Lower half of a small round case for a drone's satellite receiver and compass, standing in sun and wind on a mast. We make 1,000 a year.

Height counts from the case's underside, and angles anticlockwise from +x seen from above, with the nose at −90 degrees. The mast is a 4 mm rod on the centre line, reaching 1.5 mm up into the case. It has a flat 1.5 mm from its axis that faces −135 degrees, and the case must not turn on it, or the compass reads wrong. Around the mast a taped disc of 18 mm supports the case from below.

The receiver is a round board, 32 mm across, with a flat 14.5 mm from its centre toward the nose. Its underside belongs at 3.2 mm, with parts hanging below. The deepest is a chip of 9.7 x 10 mm, the 10 mm lying across the 0 degree line; it hangs 1.4 mm down, and its middle is 7 mm from the centre toward 0 degrees. A 2 mm lead leaves at 72 degrees, at 4.5 mm height. There the upper half begins, with an inside diameter of 43.6 mm.

Sunlight decides for ASA, which weathers better than ABS. The base is a shallow moulded dish, 46 mm across, parted at its seam 4.5 mm up.

Its underside is flat to 20 mm diameter, enough for the 18 mm disc, and then rises toward the rim. The floor is 1.2 mm thick. In it is a D-shaped hole, 4.1 mm with its flat 1.55 mm from the centre. That leaves 0.05 mm round the rod and sets the heading roughly: the case can still turn about 2 degrees each way, or 4.5 if it is pushed aside. The disc, glued to the mast and taped to the case, holds it for good, so centre the case in this play before the glue sets.

A ledge at 3.2 mm carries the receiver's edge, and a low rim outside it centres the board. A filled segment 14.7 mm from the centre meets the board's flat, so it fits only one way round. In the middle there are 2 mm between board and floor for the parts below. Farther out the floor rises, and there the chip doesn't fit as drawn: its outer corners, 12.9 mm from the centre, reach down to 1.8 mm, but the floor is 1.86 mm high, so the board would stand 0.06 mm off its ledge. Before the mould is made, the floor must be kept down to a height of 1.6 mm out to a radius of 13.5 mm, which leaves 0.2 mm under the chip and a wall of almost 0.8 mm.

A lip of 43.2 mm diameter stands 0.8 mm above the seam and centres the upper half. The lower half of the lead's outlet, 1.05 mm in radius, is open at the top, so the lead is laid in and needs no threading.

CAD program (FreeCAD, mm):

```python
"""Puck base."""

import FreeCAD as App
import Part
from FreeCAD import Vector

ARM_ANGLES = (-45, -135, 135, 45)  # front left, front right, rear right, rear left
MAST_D = 4
MAST_FLAT = 1.5
MAST_SEAT_D = 18
PUCK_D = 46
PUCK_BELLY = 3
PUCK_SEAM = 4.5
PUCK_WALL, PUCK_MODULE_D, PUCK_MODULE_Z = 1.2, 32, 3.2
PUCK_MODULE_FLAT = 14.5  # toward the nose
PUCK_NOSE_ANGLE = 72
SATELLITE_LEAD_D = 2


def spun(*points):
    """A solid of revolution about z, from its (radius, z) corners."""
    corners = [Vector(x, 0, z) for x, z in points]
    profile = Part.Face(Part.makePolygon(corners + corners[:1]))
    return profile.revolve(Vector(0, 0, 0), Vector(0, 0, 1), 360)


MAST_HOLE = MAST_D + 0.1
MAST_ANGLE = ARM_ANGLES[1]
PUCK_OUTLET_R = SATELLITE_LEAD_D / 2 + 0.05


def puck_base_room():
    """The dish's inside: the ledge and the flat for the satellite module, the D-shaped hole for the mast, and the lower half of the lead's outlet."""
    r, module, rim, top = PUCK_D / 2, PUCK_MODULE_D / 2, PUCK_MODULE_Z + 0.8, PUCK_SEAM + 0.8
    room = spun((0, PUCK_WALL), (MAST_SEAT_D / 2 + 1, PUCK_WALL), (module - 1.2, PUCK_WALL + 1.1), (module - 1.15, PUCK_MODULE_Z), (module + 0.25, PUCK_MODULE_Z),
                (module + 0.3, rim), (module + 1.25, rim), (module + 1.3, PUCK_WALL + 1.7), (r - 2.5, PUCK_BELLY + 0.8), (r - 2.4, top), (0, top))

    flat = Part.makeCylinder(module + 0.8, rim).common(
        Part.makeBox(2 * r, r, rim, Vector(-r, -r - PUCK_MODULE_FLAT - 0.2, 0)))
    room = room.cut(flat)

    mast = Part.makeCylinder(MAST_HOLE / 2, PUCK_WALL).cut(
        Part.makeBox(MAST_HOLE, 2 * MAST_HOLE, PUCK_WALL, Vector(MAST_FLAT + 0.05, -MAST_HOLE, 0)))
    mast = mast.rotated(Vector(0, 0, 0), Vector(0, 0, 1), MAST_ANGLE)

    left = Vector(module, -PUCK_OUTLET_R, PUCK_SEAM)
    bottom = Vector(module, 0, PUCK_SEAM - PUCK_OUTLET_R)
    right = Vector(module, PUCK_OUTLET_R, PUCK_SEAM)
    up = Vector(0, 0, 2)
    profile = Part.Wire([
        Part.Arc(left, bottom, right).toShape(),
        Part.LineSegment(right, right + up).toShape(),
        Part.LineSegment(right + up, left + up).toShape(),
        Part.LineSegment(left + up, left).toShape(),
    ])
    outlet = Part.Face(profile).extrude(Vector(r - module + 1, 0, 0))
    outlet = outlet.rotated(Vector(0, 0, 0), Vector(0, 0, 1), PUCK_NOSE_ANGLE)

    return room.fuse([mast, outlet]).removeSplitter()


r, lip = PUCK_D / 2, PUCK_D / 2 - PUCK_WALL - 0.2
base = spun((0, 0), (MAST_SEAT_D / 2 + 1, 0), (r - 0.9, PUCK_BELLY - 0.2), (r - 0.1, PUCK_BELLY + 0.5), (r, PUCK_SEAM), (lip, PUCK_SEAM), (lip - 0.05, PUCK_SEAM + 0.8), (0, PUCK_SEAM + 0.8))
base = base.cut(puck_base_room()).removeSplitter()

result = base
Part.show(result)
```
